If a robot's control fails, its forearm must be caught at both ends of the elbow's swing. A lug on the forearm then crushes a rubber pad against this block. 24 blocks a year, one per robot.

Measured from the elbow axis and the floor of the block's pocket:

- The pocket in the aluminium arm is 21 mm wide, with R4.5 end corners, and ends 66 mm from the axis. One M5 thread lies at 58 mm.
- The lug is 18 mm wide and reaches out to 46 mm. It meets a pad when its middle is 38° from the pocket's centre line, from either side, and may travel 7° more.
- By then the pad must be squeezed to an even 7 mm, at about 8 kN.
- Each pad is 10 mm high, lies 1 mm above the floor and has a Ø4 knob to hold it, 42 mm from the axis.
- A turning cable clamp sweeps out to 34.6 mm, and a turning disc passes 11.5 mm above the floor.

An even squeeze decides the shape. After its 7° the lug stands at 31° to the centre line, so both faces of the block lie at 31° too, parallel to the lug's flank and 7 mm from it. They form a wedge that points at the axis.

The nose ends at 36 mm, 1.4 mm outside the cable clamp. The block is 11 mm high, which matches the top of the pads and leaves 0.5 mm under the disc.

Behind the wedge the block becomes a key 20.9 mm wide. The pocket's flanks take the sideways blow and its end the outward part, so one sunk M5 only has to keep the block down. Two Ø4 sockets take the pads' knobs, which are glued.

I mill it from C45 flat bar, with both flanks of the key cut in one pass so that the fit comes from a single setting, and blacken it against rust.

CAD program (FreeCAD, mm):

```python
"""Elbow stop. The elbow axis stands at x = y = 0, and z = 0 is the underside of the pads, 1 mm above the pocket's floor.

The pads lie on a cover of that thickness (LOOP_COVER_T), and the block reaches down through a gap in it to the floor.
"""

import math
import FreeCAD as App
import Part
from FreeCAD import Vector

CLEAR = {3: 3.4, 4: 4.5, 5: 5.5, 6: 6.6, 8: 9.0}
COUNTERBORE = {3: 6.0, 4: 8.0, 5: 10.0, 8: 14.0}
LEAD = 0.5  # radius on the wedge's upright edges
CORNER = 4.5  # upright inside corners of deep pockets


def both_sides(*spots):
    return [(x, side * y) for side in (1, -1) for x, y in spots]


def polar(r, angle):
    t = math.radians(angle)
    return r * math.cos(t), r * math.sin(t)


ELBOW_RANGE = 141
OVERRUN = 1  # to the pads of the hard stops
ELBOW_STOP = dict(inner=36, height=10, lug=18, crushed=7, stroke=7, knob=42, angle=180 - ELBOW_RANGE - OVERRUN)
KNOB_D, KNOB_IN = 4, 1.2  # each pad's knob sits in a socket whose middle lies this far behind the block's face
STOP_SINK = 5.2
STOP_KEY_PLAY = 0.1
STOP_KEY_W, STOP_KEY_END, STOP_KEY_SCREW = 21, 66, [(58, 0)]  # the elbow's block lies in a pocket of the beam
LOOP_COVER_T = 1


def drill(spots, d, z0, z1):
    """Plain holes between two heights."""
    return [Part.makeCylinder(d / 2, z1 - z0, Vector(x, y, z0)) for x, y in spots]


def behind_face(stop, r, depth=0.0):
    """The place at radius r that lies this far behind one face of the block."""
    offset = stop["lug"] / 2 + stop["crushed"] + depth
    return polar(r, stop["angle"] - stop["stroke"] - math.degrees(math.asin(offset / r)))


def sockets(stop):
    return both_sides(behind_face(stop, stop["knob"], KNOB_IN))


def stop_block(stop, z0, z1):
    """A wedge on its key."""
    end = STOP_KEY_END - STOP_KEY_PLAY / 2
    half = (STOP_KEY_W - STOP_KEY_PLAY) / 2
    slope = math.radians(stop["angle"] - stop["stroke"])
    shoulder = (stop["lug"] / 2 + stop["crushed"] + half * math.cos(slope)) / math.sin(slope)
    x, y = behind_face(stop, stop["inner"])

    inner = Part.Arc(Vector(x, -y, z0), Vector(stop["inner"], 0, z0), Vector(x, y, z0)).toShape()
    outline = Part.makePolygon([
        Vector(x, y, z0),
        Vector(shoulder, half, z0),
        Vector(end, half, z0),
        Vector(end, -half, z0),
        Vector(shoulder, -half, z0),
        Vector(x, -y, z0),
    ])
    plan = Part.Face(Part.Wire([inner] + outline.Edges))
    block = plan.extrude(Vector(0, 0, z1 - z0))

    # upright edges of the wedge, then those at the key's end
    block = block.makeFillet(LEAD, [e for e in block.Edges if e.BoundBox.ZLength > 1 and e.CenterOfMass.x < end - 1])
    return block.makeFillet(CORNER, [e for e in block.Edges if e.BoundBox.ZLength > 1 and e.CenterOfMass.x > end - 1])


height = ELBOW_STOP["height"]
part = stop_block(ELBOW_STOP, -LOOP_COVER_T, height)
holes = drill(STOP_KEY_SCREW, CLEAR[5], -LOOP_COVER_T, height)
holes += drill(STOP_KEY_SCREW, COUNTERBORE[5], height - STOP_SINK, height)
holes += drill(sockets(ELBOW_STOP), KNOB_D, -LOOP_COVER_T, height)
for hole in holes:
    part = part.cut(hole)

result = part
Part.show(result)
```
